A sideboard door that hangs on its right edge needs a covering over its face and all its edges. The door is 419 wide, 545 high and 18 thick, with its arrises eased to 0.5, and 0.5 is allowed for the covering all round. From the middle of the front face, seen from the front, the hinge cups in the back are 186.5 to the right, at heights −200 and +184. Their round flanges are 37.2 across and must seat on wood; their screw wings begin 26 from the hinge edge. A pull is fixed by an M4 screw 171.5 to the left and 22 up. The top free corner strikes a metal stop with the upper 5 of its back. Hands and damp cloths touch the door daily. We need 400 a year, wrapped by one skilled person.

One sheet of paper-backed grasscloth, 0.5 thick, wraps the face, goes round the four edges and turns in 15 on the back. That hides the raw edge when the door is shut, stays clear of the hinges' screw wings and puts cloth between the door and its stop.

At the back corners the turn-ins are parted by a 45 degree cut, so they lie flat instead of doubling up. On the edges, the surplus of about 18 x 18 at each corner is cut out as well, and the cloth butts along the door's four short arrises; the model draws these seams closed. Round each hinge cup the cloth is cut away to 38.6, which clears the flange by 0.7, and the hinge seats on wood. A 4.5 hole in the face passes the pull's screw.

The sheet is cut flat with its fibres level, pasted on damp and lacquered on the door, so that wiping can't lift the folds.

The model, in FreeCAD:

```python
"""Right door cloth."""

import FreeCAD as App
import Part
from FreeCAD import Vector

CLOTH = 0.5  # thickness, and the radius to which the wood is sanded under a fold
TURN_IN = 15  # pasted round an edge, out of sight
MITRE = 0.2
DOOR_W, DOOR_H, DOOR_T = 419, 545, 18
PULL_IN, PULL_Z = 38, 22  # from the free edge, and above the door's middle
THREAD = 4
HINGE_Z = {1: (-184, 200), -1: (-200, 184)}  # cups above the door's middle; 1 for a door hung on the left, -1 on the right
BORE_D = 35
CUP_EDGE = 5.5
FLANGE_T = 1.2
CUP_IN = CUP_EDGE + BORE_D / 2
SIDES = (-1, 1)


def holes(y, points, d):
    """Cutters through the cloth, from y towards the front."""
    return [Part.makeCylinder(d / 2, CLOTH, Vector(x, y, z), Vector(0, -1, 0)) for x, z in points]


def rounded(length, height, width, radius):
    """A centred block with its edges along Z rounded."""
    block = Part.makeBox(length, height, width, Vector(-length / 2, -height / 2, -width / 2))
    edges = [e for e in block.Edges if abs(e.Vertexes[0].Z - e.Vertexes[1].Z) > width / 2]
    return block.makeFillet(radius, edges)


def fold(turn, length, height, width):
    """A band of cloth that runs round a length x height section of the wood."""
    outer = rounded(length + 2 * CLOTH, height + 2 * CLOTH, width, 2 * CLOTH)
    wood = rounded(length, height, width, CLOTH)
    band = outer.cut(wood)
    band.Placement = App.Placement(Vector(0, DOOR_T / 2, 0), turn)
    return band


def mitre(corner, way):
    """Parts two turn-ins that meet at a corner of the wood."""
    slit = Part.makeBox(3 * TURN_IN, CLOTH, MITRE, Vector(-3 * TURN_IN / 2, 0, -MITRE / 2))
    slit.Placement = App.Placement(corner, App.Rotation(Vector(1, 0, 0), way))
    return slit


hand = -1

cloth = (
    fold(App.Rotation(), DOOR_W, DOOR_T, DOOR_H - 2 * CLOTH)
    .fuse(fold(App.Rotation(Vector(0, 1, 0), 90), DOOR_H, DOOR_T, DOOR_W - 2 * CLOTH))
    .fuse(fold(App.Rotation(Vector(1, 0, 0), 90), DOOR_W, DOOR_H, DOOR_T - 2 * CLOTH))
    .removeSplitter()
)

# the back is bare between the turn-ins
cloth = cloth.cut(
    Part.makeBox(
        DOOR_W - 2 * TURN_IN,
        CLOTH,
        DOOR_H - 2 * TURN_IN,
        Vector(TURN_IN - DOOR_W / 2, DOOR_T, TURN_IN - DOOR_H / 2),
    )
)
for s in SIDES:
    for up in SIDES:
        cloth = cloth.cut(mitre(Vector(s * DOOR_W / 2, DOOR_T, up * DOOR_H / 2), Vector(s, 0, up)))

cloth = cloth.cut(
    holes(DOOR_T + CLOTH, [(hand * (CUP_IN - DOOR_W / 2), z) for z in HINGE_Z[hand]], BORE_D + 3 * FLANGE_T)
)
cloth = cloth.cut(holes(0, [(hand * (DOOR_W / 2 - PULL_IN), PULL_Z)], THREAD + 0.5))

result = cloth.removeSplitter()
Part.show(result)
```
